- Keeps rain, dust and light off an optical encoder on an outdoor pipe scanner (IP54, -15 to 55 °C).
- Datum: the housing's flat face and the shaft's axis. The face is an octagon 32 mm across its flats, with an ear of 3.8 mm radius round (-9.5, 16.5).
- M2.5 threads in the face at (-9.5, 16.5) and (7.6, -9.6).
- To be covered: a code disc 17 mm across on the axis, up to 7 mm high, and a reader that reaches x = 14 and y = ±5.4. The plug on the reader ends 12.6 mm above the face.
- A foam gasket, 1.5 mm thick, lies on the face and should be squeezed by a third, no more.
- One 3 mm lead leaves toward +y, 10.8 mm above the face, through a rubber grommet made for a 5 mm hole in a 1.5 mm wall.
- Must come off with a hex key. 100 a year.

A hundred small hoods a year, each with bosses and a side hole, are best printed: PA12 is tough in the cold and needs no tool. It must be black, since white PA12 lets daylight through a 1.5 mm wall.

The cover follows the housing's outline and is 16 mm deep. Its walls are 1.5 mm, as the grommet wants, and leave 29 mm inside, which just clears the reader. The roof is 2 mm thick, over 2 mm above the plug, with its outer edge chamfered by 1 mm. It has a shallow round dimple.

Two bosses carry the M2.5 screws. The heads sit in counterbores 11 mm above the rim, so M2.5 × 16 screws reach the housing and their heads lie below the roof.

Under each boss a pad, 4.4 mm across, stands 1 mm proud of the rim. It lands on the metal, so the screws clamp hard while the 1.5 mm foam stops at 1 mm.

The lead's hole is 9.8 mm above the rim, 10.8 mm above the housing, and lets the lead pass over the disc.

The model, in build123d:

```python
"""Encoder cover. Its rim lies on z = 0, 1 mm above the housing's face, with the roof toward +z; the shaft's axis is x = y = 0."""

import math
from build123d import *

FILLET = 2.1  # the milled housing's inside corner beside its ear, which the cover follows
LEVER_T = 9
LEVER_NOSE = 5.5
LEVER_KNEE = 10
ENCODER_MID = 18
ENCODER_AF = 32
ENCODER_EAR = (-9.5, 16.5)
ENCODER_EAR_R = 3.8
ENCODER_TAB = 34
ENCODER_TAB_T = 6
COVER_DIMPLE = (9, 0.5)
COVER_L, COVER_WALL, COVER_BOSS_R, COVER_SEAT, COVER_SCREWS = 16, 1.5, 3.3, 11, (ENCODER_EAR, (7.6, -9.6))
GROMMET_Z = 9.8
GROMMET_HOLE = 5
PAD_H = 1
PAD_D = 4.4


def sin(degrees):
    return math.sin(math.radians(degrees))


def cos(degrees):
    return math.cos(math.radians(degrees))


def rod(d, start, end, at=(0, 0, 0), along=(0, 0, 1), mode=Mode.ADD):
    """A round feature between two distances along an axis."""
    with Locations(Plane(at, z_dir=along).offset(start)):
        Cylinder(d / 2, end - start, align=(Align.CENTER, Align.CENTER, Align.MIN), mode=mode)


def bore(d, start, end, at=(0, 0, 0), along=(0, 0, 1)):
    rod(d, start, end, at, along, Mode.SUBTRACT)


def outline(corners):
    """A flat shape through corners (u, v) or (u, v, radius)."""
    with BuildSketch() as sketch:
        Polygon(*[c[:2] for c in corners], align=None)
        for u, v, radius in (c for c in corners if len(c) > 2):
            fillet(sketch.vertices().sort_by_distance((u, v, 0))[0], radius)
    face = sketch.sketch.face()
    return Sketch([face if face.normal_at().Z > 0 else -face])


BACK_ABOVE_PIVOT = LEVER_NOSE * cos(ENCODER_MID) + LEVER_KNEE * sin(ENCODER_MID)
TAB_TOP = BACK_ABOVE_PIVOT - LEVER_T


def encoder_outline(tab=False):
    """An octagon with an ear for one screw. The tab is for the housing only; the cover has none."""
    a, b, (x, y), r = ENCODER_AF / 2, ENCODER_AF / 2 * math.tan(math.pi / 8), ENCODER_EAR, ENCODER_EAR_R
    under = TAB_TOP - ENCODER_TAB_T
    toward_lever = [(-a, TAB_TOP, FILLET), (-ENCODER_TAB, TAB_TOP), (-ENCODER_TAB, under, 2), (-a - b - under, under, 3)] if tab else [(-a, -b, 3)]
    ear = [(x + r, a, FILLET), (x + r, y + r, 2), (x - r, y + r, r), (x - r, a + b + x - r, 3)]
    return outline([(-b, -a, 3), (b, -a, 3), (a, -b, 3), (a, b, 3), (b, a, 3), *ear, (-a, b, 3), *toward_lever])


def encoder_room(boss_r=COVER_BOSS_R):
    with BuildSketch() as room:
        RegularPolygon(ENCODER_AF / 2 - COVER_WALL, 8, major_radius=False, rotation=22.5)
        with Locations(*COVER_SCREWS):
            Circle(boss_r, mode=Mode.SUBTRACT)
    return room.sketch


with BuildPart() as cover:
    extrude(encoder_outline(), COVER_L)
    chamfer(cover.faces().sort_by(Axis.Z)[-1].edges(), 1)
    extrude(encoder_room(), COVER_L - 2, mode=Mode.SUBTRACT)
    bore(COVER_DIMPLE[0], COVER_L - COVER_DIMPLE[1], COVER_L)
    for at in COVER_SCREWS:
        rod(PAD_D, -PAD_H, 0, (*at, 0))
        bore(2.8, -PAD_H, COVER_L, (*at, 0))
        bore(4.9, COVER_SEAT, COVER_L, (*at, 0))
    bore(GROMMET_HOLE, ENCODER_AF / 4, ENCODER_AF, (0, 0, GROMMET_Z), (0, 1, 0))

result = cover.part
```
